Sixteen litres of disinfectant ride in this tank, and fog passes up through its middle on the way to a mast. The datum is the centre of the shelf that it stands on, y forward.

Posts of 16 mm at (±165, ±115) stand beside it. Keep within ±225 in y. A frame at z = 175 presses a foam ring, 61 × 102 × 10, onto the roof round the fog passage. Spigots enter that passage on the axis: 64 across up to z = 13, and 62 across down to z = 158.

The filler, for a 44 mm plug, is at (0, 146), with its top below z = 190. Outlets with 12 mm spigots go into the floor at (0, 130) and (−125, 130). A level probe needs a 22 mm hole in the roof at (−100, −125). 1,000 a year.

A hollow body with a tunnel through it would take two mouldings and a long weld. Rotomoulding makes it whole, and its simple tool suits 1,000 a year. HDPE resists disinfectant and can be welded to the outlets.

The body is 304 × 392 × 168 mm, 5 mm clear of the posts on each side. With 4 mm walls the inside is 18.2 L as a plain box; tunnel, R50 corners and draft bring it to nearly 17 L. At 168 mm high it leaves 7 mm under the frame, which squeezes the foam ring by 30% and holds the tank down.

The tunnel is 62 mm at mid-height and widens by 1.5° toward both ends, so each half of the mould releases and both spigots enter freely. Two shallow beads across floor and roof stiffen the flat faces. Those in the floor stand 4 mm high inside, and both outlets lie in front of them: from wall to wall, they would keep back about 0.25 L of disinfectant when the tank is drained. So each floor bead stops 40 mm from both side walls, and the liquid passes its ends. These are round, to release from the mould. The neck, 58 mm across and 15 mm high, has a 44 mm hole. Filler, outlet and probe holes are cut afterwards.

The model, in build123d:

```python
"""Tank."""

import math
from build123d import *

PROBE_GROMMET = (15, 22, 28)
TANK, TANK_R, TANK_WALL, TANK_DRAFT, TANK_BEAD = (304, 392, 168), 50, 4, 1.5, 80  # holds 16 L
FLOOR_BEAD = 188  # between the centres of its round ends, which stop 40 from the side walls inside
RISER_D, NECK_Y, NECK_D, NECK_H, FILLER_D = 62, 146, 58, 15, 44
OUTLETS = [(0, 130), (-125, 130)]
OUTLET_D = 12
PROBE_AT = (-100, -125)
ADD = Mode.ADD
CUT = Mode.SUBTRACT
STANDING = (Align.CENTER, Align.CENTER, Align.MIN)
FLIP = Rot(180, 0, 0)


def lean(height, degrees):
    return height * math.tan(math.radians(degrees))


def disc(d, z0, z1, mode=ADD):
    with Locations((0, 0, z0)):
        Cylinder(d / 2, z1 - z0, align=STANDING, mode=mode)


def cone(d0, d1, z0, z1, mode=ADD):
    with Locations((0, 0, z0)):
        Cone(d0 / 2, d1 / 2, z1 - z0, align=STANDING, mode=mode)


def rounded(width, length, radius):
    with BuildSketch() as sketch:
        RectangleRounded(width, length, radius)
    return sketch.sketch


def slab(outline, start, end, draft=0, edge=0):
    """An outline extruded up or down from start, narrowing by draft, with its far edge rounded."""
    with BuildPart() as body:
        extrude(outline, abs(end - start), dir=(0, 0, 1), taper=draft)
        if edge:
            fillet(body.edges().group_by(Axis.Z)[-1], edge)
    return Pos(0, 0, start) * (body.part if end > start else FLIP * body.part)


TANK_MID = TANK[2] / 2


def floor_bead(inset):
    """A round-ended bar along z, short enough for the liquid to pass its ends on the way to the outlets."""
    with BuildPart() as bead:
        Cylinder(16 + inset, FLOOR_BEAD)
        with Locations((0, 0, -FLOOR_BEAD / 2), (0, 0, FLOOR_BEAD / 2)):
            Sphere(16 + inset)
    return bead.part


def tank_body(inset=0):
    """The tank's outside, or its room at inset; the riser runs through it."""
    width, length, height = TANK
    outline, wide, neck = rounded(width - 2 * inset, length - 2 * inset, TANK_R - inset), RISER_D + 2 * inset + 2 * lean(TANK_MID - inset, TANK_DRAFT), NECK_D - 2 * inset
    with BuildPart() as body:
        add([slab(outline, TANK_MID, height - inset, TANK_DRAFT, 14 - inset), slab(outline, TANK_MID, inset, TANK_DRAFT, 14 - inset)])
        cone(wide, RISER_D + 2 * inset, inset, TANK_MID, CUT)
        cone(RISER_D + 2 * inset, wide, TANK_MID, height - inset, CUT)
        with Locations((0, NECK_Y)):
            cone(neck + 1, neck, height - inset, height + NECK_H - inset)
        for d, radius in ((wide, 7 - inset), (neck + 1, 2 + inset), (neck, 5 - inset)):
            fillet([e for e in body.edges().filter_by(GeomType.CIRCLE) if abs(2 * e.radius - d) < 0.01], radius)
        with Locations(*[Pos(0, y, height + 12) * Rot(0, 90, 0) for y in (-TANK_BEAD, TANK_BEAD)]):  # beads stiffen roof and floor
            Cylinder(16 + inset, 2 * width, mode=CUT)
        add([Pos(0, y, -12) * Rot(0, 90, 0) * floor_bead(inset) for y in (-TANK_BEAD, TANK_BEAD)], mode=CUT)
    return body.part


with BuildPart() as tank:
    add(tank_body())
    add(tank_body(TANK_WALL), mode=CUT)
    with Locations((0, NECK_Y)):
        disc(FILLER_D, TANK[2], TANK[2] + NECK_H, CUT)
    with Locations(PROBE_AT):
        disc(PROBE_GROMMET[1], TANK[2] - TANK_WALL, TANK[2], CUT)
    with Locations(*OUTLETS):
        disc(OUTLET_D, 0, TANK_WALL, CUT)

result = tank.part
```
